- Gives a pool robot lift on one flank, so that it weighs little under water. At least 0.25 kg of net lift each.
- Datum: midway between two pegs, on top of the bars that it stands on.
- Pegs: 44 mm apart along the robot, 24 mm high, 4.6 mm across at the top and slightly thicker below.
- Room: 60 mm each way along the line of the pegs, 20 mm each way across it, 84 mm up.
- A drain lies under the bars; the piece must not hang below them.
- Treated water to 3.5 m deep, for hours at a time.
- It stays in place when the robot is tipped on end, and goes in by hand.
- 40,000 a year, two per robot.

Lift comes from volume, so the piece is a plain block that nearly fills its room: 118 x 34 x 78 mm, or 313 cm³. It displaces 0.31 kg of water. Even foam of 100 kg/m³ would weigh only 0.03 kg, which leaves 0.28 kg.

The foam is closed-cell PVC; open cells would fill with water and lose the lift.

A block with flat faces needs no mould. It is sawn from strip and drilled. Two 4 mm holes, 44 mm apart, are pushed over the 4.6 mm pegs, and the squeezed foam grips them without glue. The holes are 26 mm deep, 2 mm more than the pegs, so the block sits down on its bars and not on the pegs' ends.

The part in FreeCAD (millimetres):

```python
"""Side trim."""

import FreeCAD as App
import Part
from FreeCAD import Vector

SIDES = (1, -1)
SIDE_TRIM = (118, 34, 78)
TRIM_PEG = 24
SIDE_PEGS = [(s * 22, 0) for s in SIDES]


size = SIDE_TRIM
pegs = SIDE_PEGS

length, width, high = size
block = Part.makeBox(length, width, high, Vector(-length / 2, -width / 2, 0))

for x, y in pegs:
    hole = Part.makeCylinder(2, TRIM_PEG + 2, Vector(x, y, 0))
    tip = Part.makeCone(2, 0, 1.2, Vector(x, y, TRIM_PEG + 2))
    block = block.cut(hole.fuse(tip))

result = block
Part.show(result)
```
